A laser scanner looks out through a slit round the front of a robot. This part closes the slit's top, under the steel plate that carries the body. Datum: robot's axis and the plate's underside, front -y, in mm.

- Plate: radius 224, 3 thick, 3.4 holes at (±40, -205) and (±195, -60), screws from above.
- Slit ceiling at z -10; the scanner reaches -11.
- Ahead of y 0 the edge is visible: radius 231.9 at z -10, 229 at z 8, where the body shell begins; seam 0.5.
- Behind y 0 the slit runs on to y 54, inside a cover of radius 228.
- Cover the slit's back wall: 3 thick, running from (±45, -128) outward and back at 45 degrees, top at -10.3.
- A floor sensor's beam, 28 wide and 9 long, crosses the ceiling at y -219.5.
- White; 3,000 a year.

This is a visible cover without load, so it is an ABS moulding: a 2.5 mm ceiling with a rim along the front half. The ceiling lies at z -10, 1 mm above the scanner.

The rim's outside continues the base's cone, while its inside stands nearly upright, so the mould opens straight down and the steel plate keeps 3 mm of room. The price is an uneven rim, from 1.7 mm at the top to about 4.4 at its foot, where a sink mark is possible.

Behind the seams the rim stops and the flat ceiling runs on at radius 226.5, inside the cover. Its back edge follows the slit's wall and ends 3 mm beyond it, so no gap shows from below.

Four bosses reach up to the plate and take 2.9 mm thread-forming screws, so the ceiling shows no screw. A window of 38 x 15 mm passes the beam with at least 1 mm to spare.

The part in build123d (millimetres):

```python
"""Slit roof. Heights count from the ground: the plate's underside is at z 340."""

import math
from build123d import *

SIDES = (-1, 1)
Z = Vector(0, 0, 1)
CUT, KEEP = Mode.SUBTRACT, Mode.INTERSECT
FAR = 400  # beyond every cover
THIN_WALL = 2.5
DRAFT = 0.6  # on ribs, tabs and bores
SEAM = 0.5  # between fixed covers
PILOT = {2.9: 2.4, 4.2: 3.5}  # for thread-forming screws


def both(*points):
    """Each point and its mirror image across the middle of the robot."""
    return [(side * p[0], *p[1:]) for p in points for side in SIDES]


def tan(angle):
    return math.tan(math.radians(angle))


BASE_R = 245
CREASE_Z = 249
COLLAR_R, BODY_Z = 229, 348
SLIT_Z = (302, 330)
SLIT_APEX = (45, -128)  # the back wall of the slit runs out from here at 45 degrees
FLOOR_Z = 340
ROOF_SCREWS = both((40, -205), (195, -60))
LOOKOUT_WINDOW = (19, -225, -210)


def at_z(z):
    return Plane.XY.offset(z)


def outline(points):
    """A face through corners (u, v) or (u, v, radius)."""
    turn = sum(a[0] * b[1] - b[0] * a[1] for a, b in zip(points, [*points[1:], points[0]]))
    points = points if turn > 0 else points[::-1]
    face = Face(Wire.make_polygon([(p[0], p[1], 0) for p in points]))
    for u, v, radius in (p for p in points if len(p) == 3):
        face = face.fillet_2d(radius, [face.vertices().sort_by_distance((u, v, 0))[0]])
    return face


def oblong(u0, u1, v0, v1, radius):
    return outline([(u0, v0, radius), (u1, v0, radius), (u1, v1, radius), (u0, v1, radius)])


def symmetric(half):
    """A face from the corners of its right half."""
    return outline([*half, *((-p[0], *p[1:]) for p in half[::-1] if p[0])])


def prism(face, plane, start, end):
    return Solid.extrude(plane(start) * face, plane(end).origin - plane(start).origin)


def block(x0, x1, y0, y1, z0, z1):
    return Solid.make_box(abs(x1 - x0), abs(y1 - y0), abs(z1 - z0), Plane((min(x0, x1), min(y0, y1), min(z0, z1))))


def rod(at, way, d, length, draft=0):
    """A pin, boss or hole that starts at a point; with draft it widens along its way."""
    plane = Plane(at, z_dir=way)
    return Solid.make_cone(d / 2, d / 2 + length * tan(draft), length, plane) if draft else Solid.make_cylinder(d / 2, length, plane)


def base_r(z):
    return BASE_R - max(z - CREASE_Z, 0) * (BASE_R - COLLAR_R) / (BODY_Z - CREASE_Z)


def half_space(end):
    """All that lies in front of the side seams (-1) or behind them (1)."""
    return block(-FAR, FAR, end * SEAM / 2, end * FAR, 0, FAR)


def pilot(at, way, screw, depth):
    """The cored hole for a thread-forming screw."""
    return rod(at, way, PILOT[screw], depth, -DRAFT)


def behind_slit(back=0):
    """The lidar's blind wedge, in plan."""
    x, y = SLIT_APEX
    return symmetric([(x - 0.41 * back, y + back, 30), (x - 0.41 * back + FAR, y + back + FAR)])


low, high, (half, front, back) = SLIT_Z[1], BODY_Z - SEAM, LOOKOUT_WINDOW
with BuildPart() as roof:
    with BuildSketch(Plane.XZ):
        add(outline([(0, low), (base_r(low), low, 3), (base_r(high), high), (COLLAR_R - 1.6, high), (COLLAR_R - 1.9, low + THIN_WALL), (0, low + THIN_WALL)]))
    revolve()
    add(half_space(-1), mode=KEEP)
    add(rod((0, 0, low), Z, 2 * (COLLAR_R - 2.5), THIN_WALL))
    add([prism(opening, at_z, 0, FAR) for opening in (behind_slit(6), oblong(-half, half, front, back, 3))], mode=CUT)
    for x, y in ROOF_SCREWS:
        add(rod((x, y, FLOOR_Z), -Z, 6, FLOOR_Z - low - 1, 1))
        add(pilot((x, y, FLOOR_Z), -Z, 2.9, 8), mode=CUT)

result = roof.part
```
